Two supports hold the rim of a plastic drip tray, and the strap that keeps a 5 litre tank in it, above a metal shelf. Design the support.

Measured from the shelf's top face, the rim's underside is 80 mm up. From above, an M4 × 12 screw passes through 3.5 mm of strap and rim. From below, an M4 × 16 screw passes through 6 mm of sheet. The tray's side wall comes within 11 mm of the support's axis.

The tank rests on the shelf, so there is little weight to carry, but a kerb shock can push the top of each support sideways with 100 N. Peroxide may drip on it. We build 150 machines a year, so 300 supports.

A round spacer with a thread in each end does the job: 10 mm 6061-T6 rod, 80 mm long, faced and tapped M4 at both ends on the lathe.

The sideways push decides the diameter. 100 N at 80 mm is 8 N m at the foot. The 10 mm rod, less its 4 mm hole, has a section modulus of 96 mm³, so it sees about 84 MPa against a yield of some 240. Inside the end's chamfer the lower screw is pulled with about 8,000 / 4.5 = 1,800 N, well within a stainless M4. The post still clears the tray wall by 6 mm.

Both holes are 12 mm deep. The lower screw enters 10 mm and the upper one 8.5 mm, so neither bottoms. The ends have 0.5 mm chamfers.

CAD program (build123d, mm):

```python
"""Tray post."""

from build123d import *

TRAY_H = 82
TRAY_T = 2
TRAY_POST_D = 10
STAND = (Align.CENTER, Align.CENTER, Align.MIN)
HANG = (Align.CENTER, Align.CENTER, Align.MAX)
ROD_TAP = {4: 12, 6: 18}


def holes(where, diameter, depth=12):
    """Holes from just above each place, down its z axis."""
    with Locations(*[place * Pos(0, 0, 1) for place in where]):
        Cylinder(diameter / 2, depth + 1, align=HANG, mode=Mode.SUBTRACT)


diameter = TRAY_POST_D
length = TRAY_H - TRAY_T
thread = 4

with BuildPart() as rod:
    Cylinder(diameter / 2, length, align=STAND)
    chamfer(rod.edges().filter_by(GeomType.CIRCLE), 0.5)
    holes([Pos(0, 0, length), Rot(180, 0, 0)], thread, ROD_TAP[thread])

result = rod.part
```
